The handle of a pool robot swings 50° each way on two of these, one per arm. Measure from the top edge of the shell's outer face, 32 mm above the axis, outward positive. The shell wall is 3.5 mm thick and leans outward by 1° toward its foot, so on the axis it runs from −2.9 to +0.6. It has a 20.6 mm round hole; behind it there are 12 mm of free depth once a foam float is in, which is fitted after this piece. The arm's inner face lies at +3.5. Its floor is 3 mm thick, with an 8.2 mm square hole on the same axis. A 3.5 x 13 thread-forming screw comes in from outside, its head seated at +9 on the arm's cover, which is 2.5 mm thick there and lies on the floor. When the robot is lifted full of water each arm pulls 80 N across the axis. The arm must not come off outward, and it should swing freely under water by the lift of its floats. Make 40,000 a year; they see chlorine, salt and some sand.

This is a slow plain bearing that works wet and without grease, so I choose acetal. On 20 mm of diameter and 3.5 mm of wall, 80 N makes 1.1 MPa, which is little.

The piece is 12.5 mm long and goes in from behind the wall, before the float. A flange 28 mm across and 2.5 thick stays inside, clear of the leaning wall by 0.6 mm at its top and 1.1 mm at its foot, and stops the arm from pulling out. The 20 mm barrel runs through the hole and ends at the arm's inner face, so the screw clamps the arm to the pivot and never to the shell.

An 8 mm square, 2.7 mm high, enters the arm's floor. The two turn together, and the swing can't loosen the screw.

A solid barrel would sink as it cools. It is hollowed from behind to a wall of about 2.5 mm round a 7.3 mm core for the screw. All of it draws along the axis, so a two-part mould will do.

The part in build123d (millimetres):

```python
"""Pivot. Its axis is z, outward from the middle of the robot; the brief's zero lies at z = 176.5."""

import math
from build123d import *

WALL = 2.5
DRAFT = 1
PILOT = 2.8
BOSS = 7.5
NICHE_X = 176.5
NICHE_WALL = 3.5
ARM_IN = 180
ARM_FLOOR = 3
PIVOT_D, PIVOT_SQUARE = 20, 8


def tan(a):
    return math.tan(math.radians(a))


def oblong(x0, x1, y0, y1, r=0):
    return [(x0, y0, r), (x1, y0, r), (x1, y1, r), (x0, y1, r)]


def outline(corners, inset=0, z=0):
    """A closed line through corners (x, y, radius), drawn in by inset."""
    points = [Vector(x, y, z) for x, y, _ in corners]
    sense = math.copysign(1, sum(a.cross(b).Z for a, b in zip(points, points[1:] + points[:1])))
    bends = []
    for k, p in enumerate(points):
        a, b = (p - points[k - 1]).normalized(), (points[(k + 1) % len(points)] - p).normalized()
        p += Vector(-a.Y - b.Y, a.X + b.X) * (sense * inset / (1 + a.dot(b)))
        turn = math.atan2(a.cross(b).Z, a.dot(b))
        r = corners[k][2] and max(corners[k][2] - inset * sense * math.copysign(1, turn), 0.3)
        t = r * math.tan(abs(turn) / 2)
        bends.append((p - a * t, p + (b - a).normalized() * r * (1 / math.cos(turn / 2) - 1), p + b * t) if r else (p,))
    edges = []
    for last, bend in zip(bends[-1:] + bends, bends):
        edges.append(Edge.make_line(last[-1], bend[0]))
        if len(bend) > 1:
            edges.append(Edge.make_three_point_arc(*bend))
    return Wire(edges)


def prism(corners, z0, z1, draft=DRAFT, inset=0, at=None):
    """A body from z0 to z1 that narrows toward z1; the outline holds at z0, or at the height at."""
    level = z0 if at is None else at
    slope = math.copysign(tan(draft), z1 - z0) * math.copysign(1, draft)
    return Solid.make_loft([outline(corners, inset + (z - level) * slope, z) for z in (z0, z1)], ruled=True)


def peg(x, y, d, z0, z1, draft=DRAFT):
    """A round boss or hole, d across at z1, that widens toward z0."""
    height, base = abs(z1 - z0), Plane((x, y, z0), (1, 0, 0), (0, 0, z1 - z0))
    return Solid.make_cone(d / 2 + height * tan(draft), d / 2, height, base) if draft else Solid.make_cylinder(d / 2, height, base)


def hole(x, y, d, z0, z1):
    return peg(x, y, d, z0, z1, 0)


def turned(corners):
    """A profile (radius, z) turned about z."""
    return Solid.revolve(Plane.XZ * Face(outline([(*c, 0)[:3] for c in corners])), 360, Axis.Z)


PIVOT_BACK = NICHE_X - NICHE_WALL - 0.3

r = PIVOT_D / 2
with BuildPart() as pivot:
    add(turned([(0, PIVOT_BACK - WALL), (BOSS / 2 - 0.1, PIVOT_BACK - WALL), (BOSS / 2 + 0.1, ARM_IN - WALL), (r - WALL - 0.1, ARM_IN - WALL), (r - WALL + 0.1, PIVOT_BACK - WALL),
                (r + 4, PIVOT_BACK - WALL), (r + 4, PIVOT_BACK), (r, PIVOT_BACK), (r - 0.1, ARM_IN - 0.5), (r - 0.6, ARM_IN), (0, ARM_IN)]))
    add(prism(oblong(-PIVOT_SQUARE / 2, PIVOT_SQUARE / 2, -PIVOT_SQUARE / 2, PIVOT_SQUARE / 2, 1), ARM_IN, ARM_IN + ARM_FLOOR - 0.3, 2))
    add(hole(0, 0, PILOT, ARM_IN + 4, PIVOT_BACK - 4), mode=Mode.SUBTRACT)

result = pivot.part
```
